The drum of our push-along nut collector is a row of 29 loose wheels on a fixed 26.9 mm axle, 15.8 mm apart. We need 174,000 a year, so cost per piece rules.

Each wheel rolls on the lawn, and with its neighbour must wedge nuts of 18 to 30 mm, carry them over the top and let a comb take them out. The axle should run 190 mm above the ground, and nothing may reach beyond 200 mm from its centre.

A comb tooth 6.4 mm wide rests across each joint between two wheels, 118 mm from the centre. At the stack's ends, a disc bears on the wheel between radii 114.6 and 117 and between 13.7 and 16.5. A wedged nut must not tilt two wheels apart. The worst load is 18 N a wheel, outdoors in sun and frost.

Springy fingers at this number mean one injection moulding in UV-stabilised PP. Frost calls for the impact copolymer, as homopolymer turns brittle near 0 °C. The mould parts in the plane of the 74 fingers, so their round sections, beads and 6.4 mm ball tips need no slides.

Ball tips 9.4 mm apart between rows hold an 18 mm nut. A 30 mm nut pushes each finger aside by 10.3 mm; over the 54 mm shank, 3.8 mm thick, that is 2% strain. The root is 7 mm thick out to 131 mm radius and leaves 8.8 mm between rows for the 6.4 mm tooth.

Hub and rim are both 15.75 mm wide and touch the next wheel's, so the wheels keep each other upright. The rim's 118 mm radius is the tooth's rest. Between them are a 2.4 mm web and six ribs, 11 mm wide so that they stay clear of the neighbour's. The 27.4 mm bore leaves 0.5 mm on the axle. The sprue stub stands in the hollow beside the hub, no higher than the hub's face.

The part in FreeCAD (millimetres):

```python
"""Finger wheel."""

import math

import FreeCAD as App
import Part
from FreeCAD import Vector

DRAFT = 0.7
BORE = 27.4  # runs on the 26.9 axle
SPRUE_D, SPRUE_TAPER = 5, 1  # at the piece; a sprue narrows toward the nozzle
PITCH = 15.8
FACE_PLAY = 0.05
DRUM_R, RIM_R, RIM_T = 190, 118, 2.8
HUB_R, WHEEL_WEB, WHEEL_RIBS = 16.5, 2.4, 6
HUB_W = RIM_W = PITCH - FACE_PLAY  # hubs and rims touch their neighbours, so a nut can't rock two rows apart
WHEEL_RIB_W = 11
FINGERS = 74
ROOT_D, ROOT_R, SHANK_D, BEAD_D, BEAD_R, BALL_D = 7, 131, 3.8, 4.8, 171, 6.4
WHEEL_SPRUE = (0, 23)
CELL_WALL = 1.8

ORIGIN = Vector(0, 0, 0)
X_AXIS, Z_AXIS = Vector(1, 0, 0), Vector(0, 0, 1)


def polygon_face(points):
    return Part.Face(Part.makePolygon(points + points[:1]))


def polar_array(shape, count):
    return [shape.rotated(ORIGIN, Z_AXIS, i * 360 / count) for i in range(count)]


def ring(outer_r, width, inner_r=BORE / 2):
    """A drafted rim, or a hub that runs on the axle."""
    h = width / 2
    d = h * math.tan(math.radians(DRAFT))
    profile = polygon_face([
        Vector(inner_r, 0, 0), Vector(inner_r + d, 0, h), Vector(outer_r - d, 0, h),
        Vector(outer_r, 0, 0), Vector(outer_r - d, 0, -h), Vector(inner_r + d, 0, -h),
    ])
    return profile.revolve(ORIGIN, Z_AXIS, 360)


def finger_profile():
    """Half a finger along x: thick root, shank, bead and ball tip."""
    foot, ball = RIM_R - RIM_T / 2, DRUM_R - BALL_D / 2
    shank_r = SHANK_D / 2
    bead_x = math.sqrt((BEAD_D / 2) ** 2 - shank_r**2)
    ball_x = math.sqrt((BALL_D / 2) ** 2 - shank_r**2)
    bead_start = Vector(BEAD_R - bead_x, shank_r, 0)
    bead_end = Vector(BEAD_R + bead_x, shank_r, 0)
    ball_start = Vector(ball - ball_x, shank_r, 0)
    tip = Vector(DRUM_R, 0, 0)
    root = Part.makePolygon([
        Vector(foot, 0, 0),
        Vector(foot, ROOT_D / 2, 0),
        Vector(ROOT_R, ROOT_D / 2, 0),
        Vector(ROOT_R + 2, shank_r, 0),
        bead_start,
    ])
    edges = root.Edges + [
        Part.Arc(bead_start, Vector(BEAD_R, BEAD_D / 2, 0), bead_end).toShape(),
        Part.LineSegment(bead_end, ball_start).toShape(),
        # the middle point lies on top of the ball
        Part.Arc(ball_start, Vector(ball, BALL_D / 2, 0), tip).toShape(),
        Part.LineSegment(tip, Vector(foot, 0, 0)).toShape(),
    ]
    return Part.Face(Part.Wire(edges))


finger = finger_profile().revolve(ORIGIN, X_AXIS, 360)
fingers = polar_array(finger, FINGERS)

rib_start, rib_end = HUB_R - 1, RIM_R - RIM_T / 2
rib_h = WHEEL_RIB_W / 2
rib_mid = CELL_WALL / 2
rib_edge = rib_mid - rib_h * math.tan(math.radians(DRAFT))
rib = polygon_face([
    Vector(rib_start, -rib_mid, 0), Vector(rib_start, -rib_edge, -rib_h),
    Vector(rib_start, rib_edge, -rib_h), Vector(rib_start, rib_mid, 0),
    Vector(rib_start, rib_edge, rib_h), Vector(rib_start, -rib_edge, rib_h),
]).extrude(Vector(rib_end - rib_start, 0, 0))
ribs = polar_array(rib, WHEEL_RIBS)

sprue_h = (HUB_W - WHEEL_WEB) / 2
sprue = Part.makeCone(
    SPRUE_D / 2,
    SPRUE_D / 2 - sprue_h * math.tan(math.radians(SPRUE_TAPER)),
    sprue_h,
    Vector(*WHEEL_SPRUE, WHEEL_WEB / 2),
)

web_base = Vector(0, 0, -WHEEL_WEB / 2)
web = Part.makeCylinder(RIM_R - RIM_T / 2, WHEEL_WEB, web_base).cut(
    Part.makeCylinder(HUB_R - 1, WHEEL_WEB, web_base)
)

wheel = (
    web
    .fuse(ring(HUB_R, HUB_W))
    .fuse(ring(RIM_R, RIM_W, RIM_R - RIM_T))
    .multiFuse(ribs + [sprue])
    .removeSplitter()
    .multiFuse(fingers)
    .removeSplitter()
)

result = wheel
Part.show(result)
```
